Service staff open this lid to reach a servo motor's encoder. It must seal, and come off again after years on its seal. z = 0 is the joint face, z points away from the motor.

- It closes a round register of 75 mm bore in the rear shield, with an O-ring of 1.5 cord.
- The shield's face, measured from the axis, is 87.5 wide between 27.4 below and 17.4 above; over that 69.9 wide up to 45; under it 54.9 wide down to 34.9, then 34.9 wide down to 43.7. Follow its edge within 1 mm.
- Four M3 x 10 thread-rolling screws at radius 40.6, at 0, 90, 180 and 270°, into holes 9 deep.
- The encoder's socket stands out to z = 1.9, within radius 22, with thin wires leaving it outward.
- At most 20 mm beyond the joint face.
- It locates nothing. Indoors, IP51; parcel handling.
- 8,000 a year.

The lid needs a shaped outline, a hollow and a stiff rim, and at this volume a die casting in A380 gives all three at once. Only the pilot and the joint face are turned and the holes drilled.

The plate is 3 thick. Its sides lie level with the shield's edge within 0.1, and its top stays 0.5 below the connector pad. A shallow dome brings the height to 7. With a 2.5 wall the inside lies at z = 4.5, which leaves 2.6 over the encoder's socket for the wires.

Since the cover centres nothing, its pilot has 0.2 of play in the 75 register and goes on easily. The O-ring groove leaves 1.15 for the 1.5 cord when centred, a squeeze of 0.35.

That O-ring also grips the cover when it has to come off. Two notches in the joint face, 8 wide and 1.5 high, take a screwdriver blade at top and bottom. The screws pass 3.4 holes and enter the shield by 7.

CAD program (build123d, mm):

```python
"""Rear cover."""

import math
from functools import cache
from build123d import *

FRAME = 89.4
SLIP = 0.04
LEAD_IN = 0.5
STOCK = 0.6  # left on cast faces that are machined
DRAFT_IN = 3
CLEARANCE_HOLE = {2.5: 2.9, 3: 3.4, 4: 4.5}
SPIGOT_L, SPIGOT_WALL = 7, 3.75
SEAL_GROOVE_W = 2
SEAL_GROOVE_DEPTH = 1.15
SEAL_AT = 3.5
BODY_END = 114
RELIEF, RELIEF_R, EDGE_R = 28, 5, 1.5
FRONT_REGISTER_D = 77
REAR_W, REAR_L, PAD_W, PAD_TOP, LEDGE = 88.6, 32, 71, 45, 18
CREASE_AT, CREASE_W, CREASE_DEPTH = 13, 3, 0.5
COVER_REGISTER_D, COVER_PLAY = 75, 0.2  # the cover centres nothing, and only has to seal
LENGTH = 153
COVER_AT = BODY_END + REAR_L
COVER_PLATE, COVER_WALL, COVER_DOME_D, COVER_INSET = 3, 2.5, 73.5, 0.5
COVER_SCREW_R = 40.6
COVER_THREAD = 3
PRY_W, PRY_H, PRY_AT, PRY_FLOOR = 8, 1.5, 10, 40.5  # two notches take a blade, to lever the cover off its O-ring
STATOR_D = 78


def polar(radius, angle):
    return radius * math.cos(math.radians(angle)), radius * math.sin(math.radians(angle))


def lean(height, angle):
    """How far a face with that draft moves over the height."""
    return height * math.tan(math.radians(angle))


COVER_SCREWS = [polar(COVER_SCREW_R, 90 * k) for k in range(4)]
FRONT_SPIGOT_BORE, REAR_SPIGOT_BORE, COVER_SPIGOT_BORE = [d - 2 * SPIGOT_WALL for d in (FRONT_REGISTER_D, STATOR_D, COVER_REGISTER_D)]


def section(*points):
    """A half section through the z axis; points are (radius, z), or (radius, z, corner radius)."""
    return outline(points, Plane.XZ)


def outline(points, plane=Plane.XY):
    """A closed outline; points are (x, y), or (x, y, corner radius)."""
    with BuildSketch(plane) as sketch:
        with BuildLine():
            Polyline(*[p[:2] for p in points], close=True)
        make_face()
        for p in points:
            if len(p) > 2:
                fillet(sketch.vertices().sort_by_distance((p[0], p[1], 0))[0], p[2])
    return sketch.sketch


def cast_boss(radius, root, tip):
    """The half section of a round boss that stands on the face at z = root, with its draft and a fillet."""
    foot, under = radius + lean(abs(tip - root), DRAFT_IN), root - math.copysign(1, tip - root)
    return section((0, under), (foot + 0.65, under), (foot + 0.65, root), (foot, root, 0.6), (radius, tip), (0, tip))


def drafted(sketch, height, angle):
    """A sketch on a plane across z, raised by height and narrowing by that draft as it rises (widening, if the angle is negative)."""
    way, blocks = (0, 0, math.copysign(1, height)), []
    for face in sketch.faces():
        with BuildPart() as block:
            extrude(face, amount=abs(height), dir=way)
            draft([wall for wall in block.faces() if abs(wall.normal_at().Z) < 0.5], Plane(face.center(), z_dir=way), angle)
        blocks.append(block.part)
    return blocks


def both_sides(half):
    """The points of a right half, followed by their mirror images."""
    return [*half, *[(-p[0], *p[1:]) for p in reversed(half) if p[0]]]


def spigot(bore, root, way, play=SLIP):
    """The turned outline of a spigot for that bore, from its root to its tip, with the O-ring's groove."""
    r, floor = (bore - play) / 2, bore / 2 - SEAL_GROOVE_DEPTH
    near, far = SEAL_AT - SEAL_GROOVE_W / 2, SEAL_AT + SEAL_GROOVE_W / 2
    steps = [(r, 0), (r, near), (floor, near), (floor, far), (r, far), (r, SPIGOT_L - LEAD_IN), (r - LEAD_IN, SPIGOT_L)]
    return [(radius, root + way * z) for radius, z in steps]


def rear_outline(top, inset=0, lugs=False, z=0):
    """The rear shield's section: connector pad on top, two creases in each side, and reliefs for four screw heads unless it is cut through their lugs.
    With an inset it is the cover's, which has no creases."""
    half, pad, corner = REAR_W / 2 - inset, PAD_W / 2 - inset, RELIEF - inset
    r_out, r_in = EDGE_R + 0.5, 3
    crease = [(half, -CREASE_W / 2), (half - CREASE_DEPTH, 0, 1), (half, CREASE_W / 2)]
    side = [] if inset else [(x, y + at_y, *r) for at_y in (-CREASE_AT, CREASE_AT) for x, y, *r in crease]
    if lugs:
        points = [(corner, -half, r_out), (corner, -corner, RELIEF_R), (half, -corner, r_out), *side, (half, corner, r_out), (pad, corner, r_in)]
    else:
        ledge = LEDGE - inset
        points = [(ledge, -half, r_out), (ledge, -pad, r_in), (corner, -pad, r_out), (corner, -corner, RELIEF_R), (half, -corner, r_out), *side, (half, ledge, r_out), (pad, ledge, r_in)]
    return outline(both_sides([*points, (pad, top - inset, r_out)]), Plane.XY.offset(z))


@cache
def pry_notches():
    """The rooms of the notches in the cover's joint face, at top and bottom."""
    with BuildSketch(Plane.XY.offset(PRY_H)) as notches:
        with PolarLocations(0, 2), Locations((PRY_AT, PRY_FLOOR)):
            RectangleRounded(PRY_W, PRY_W, 1.5, align=(Align.CENTER, Align.MIN))
    return [room.fillet(0.5, room.faces().sort_by(Axis.Z)[-1].edges()) for room in drafted(notches.sketch, -(PRY_H + STOCK), -2 * DRAFT_IN)]


@cache
def cover_casting():
    """The rear cover as it leaves the die."""
    face, tip, top, outer = -STOCK, -SPIGOT_L - STOCK, LENGTH - COVER_AT, COVER_REGISTER_D / 2 + STOCK
    with BuildPart() as casting:
        add(drafted(rear_outline(PAD_TOP, COVER_INSET, z=face), COVER_PLATE - face, DRAFT_IN))
        revolve(cast_boss(outer, face, tip), Axis.Z)
        revolve(section((0, COVER_PLATE - 1), (COVER_DOME_D / 2 + 1.5, COVER_PLATE - 1), (COVER_DOME_D / 2 + 1.5, COVER_PLATE), (COVER_DOME_D / 2, COVER_PLATE, 1),
                        (COVER_DOME_D / 2 - lean(top - COVER_PLATE, 10), top, 2.5), (0, top)), Axis.Z)
        revolve(section((0, tip), (COVER_SPIGOT_BORE / 2 + 0.5, tip), (COVER_SPIGOT_BORE / 2 + 0.5 - lean(top - COVER_WALL - tip, DRAFT_IN), top - COVER_WALL, 1.5), (0, top - COVER_WALL)), Axis.Z, mode=Mode.SUBTRACT)
        add(pry_notches(), mode=Mode.SUBTRACT)
    return casting.part


@cache
def make_rear_cover():
    with BuildPart() as cover:
        add(cover_casting())
        revolve(section((FRAME, 0), *spigot(COVER_REGISTER_D, 0, -1, COVER_PLAY), (0, -SPIGOT_L), (0, -SPIGOT_L - 1), (FRAME, -SPIGOT_L - 1)), Axis.Z, mode=Mode.SUBTRACT)
        with Locations(*COVER_SCREWS):
            Hole(CLEARANCE_HOLE[COVER_THREAD] / 2)
    return cover.part


result = make_rear_cover()
```
